A small mirror frame tilts between the two ends of a sprung sheet fork. At each end a pin joins them; 3,000 pins are needed a year. Datum: the frame's outer face.

- The frame is aluminium, with a 2 mm hole going 3.5 mm in to its open middle. The pin must not protrude there, nor turn or work out.
- The fork's end is 0.8 mm thick, with a 2.2 mm eye. Its inner face must run 0.6 mm off the frame and rub only on the pin, because that friction holds the tilt.
- The fork is spread by hand to fit the frame, so the pin should stand no more than 1.5 mm beyond the fork's inner face.
- Load: the fork's light squeeze and a mirror frame of a few tens of grams.

Three short diameters do the three jobs, so the pin is a plain turning in free-cutting steel, blackened.

The inner end is 2.05 mm across and 3.2 mm long, with twelve shallow grooves. Pressed into the 2 mm hole it bites into the softer aluminium, so it can't turn, and it stops 0.3 mm short of the open middle.

A 4 mm collar, 0.6 mm thick, limits how far it is pressed in. The same collar spaces the fork off the frame and gives it a steel face to rub on, so the frame's paint isn't worn.

The outer end is 2 mm across and turns in the 2.2 mm eye. At 1.2 mm long it reaches 0.4 mm past the fork: enough to stay in, yet the fork needs little spreading. Both ends are chamfered 0.15 mm to find their holes.

The model, in OpenSCAD:

```openscad
// Trunnion.

$fn = 96;

BREAK = 0.3; // twice the chamfer of the ends, and the length left ungrooved next to the collar
TRUNNION_D = 2;
TRUNNION_IN = 3.2;
TRUNNION_OUT = 1.2;
TRUNNION_COLLAR_D = 4;
TRUNNION_COLLAR_T = 0.6;
TIGHT = 0.05; // the pin's grooved end is pressed into the frame
TRUNNION_RIBS = 12;
TRUNNION_KNURL = 0.1;

module knurl(d, ribs, z0, z1, deep) {
    for (i = [0 : ribs - 1])
        rotate([0, 0, i * 360 / ribs])
            translate([d / 2, 0, z0])
                linear_extrude(height = z1 - z0)
                    circle(r = deep, $fn = 4);
}

module pin() {
    r_in = (TRUNNION_D + TIGHT) / 2;
    r_out = TRUNNION_D / 2;
    r_collar = TRUNNION_COLLAR_D / 2;
    top = TRUNNION_COLLAR_T + TRUNNION_OUT;
    c = BREAK / 2;

    difference() {
        rotate_extrude()
            polygon([
                [0, -TRUNNION_IN],
                [r_in - c, -TRUNNION_IN],
                [r_in, -TRUNNION_IN + c],
                [r_in, 0],
                [r_collar, 0],
                [r_collar, TRUNNION_COLLAR_T],
                [r_out, TRUNNION_COLLAR_T],
                [r_out, top - c],
                [r_out - c, top],
                [0, top]
            ]);
        knurl(TRUNNION_D + TIGHT, TRUNNION_RIBS, -TRUNNION_IN, -BREAK, TRUNNION_KNURL);
    }
}

pin();
```
